A robot vacuum's dust bin is emptied from below by a station that sucks harder than the robot does. The port in the bin's floor needs a closure that works without a motor or latch.
- Port: 22 × 12 mm, in a flat plastic floor. Its front edge is the datum.
- The closure sits under the floor, in an opening 30 mm wide that runs from 9 in front of the datum to 16 behind it.
- In use, the robot's suction of up to 15 kPa acts inside the bin and must hold the port shut.
- At the station, suction from below must open it, and it must close again by itself.
- Dry dust, hair and some damp.
- One per robot: 100,000 a year.

Suction from the bin side presses a flap against the floor, and suction from below pulls it away. A flat rubber flap therefore does the whole job, hinge and return spring included. EPDM stands damp and ageing, and a flat piece can be die cut from sheet without a mould.

The flap is 28 × 23 mm with 3 mm corners, which leaves 1 mm all round in the opening. It overlaps the port by 3 mm at the sides and rear. In front it has 8 mm, where it is glued along the edge and bends.

The thickness is 2 mm. At 15 kPa the port's area takes 22 × 12 × 0.015 = 4 N. Across the 12 mm span, rubber of 5 MPa stiffness then sags about 1 mm into the port and stays on its rim. A 1 mm sheet would be eight times as limp and could be drawn in.

CAD program (FreeCAD, mm):

```python
"""Bin flap. The robot's suction pulls it shut, the station's pulls it open.
The port's front edge, the datum, is at y = 27, and its middle at x = 0; the front is toward -y. The top, z = 2, lies against the bin's floor."""

import FreeCAD as App
import Part
from FreeCAD import Vector

FLAP = (-14, 14, 19, 42)
FLAP_T = 2


def patch(x0, x1, y0, y1, r, z0, z1):
    """A plate from z0 to z1 with its upright edges rounded to r."""
    box = Part.makeBox(x1 - x0, y1 - y0, z1 - z0, Vector(x0, y0, z0))
    upright = [e for e in box.Edges if e.BoundBox.ZLength > (z1 - z0) / 2]
    return box.makeFillet(r, upright)


flap = patch(*FLAP, 3, 0, FLAP_T)

result = flap
Part.show(result)
```
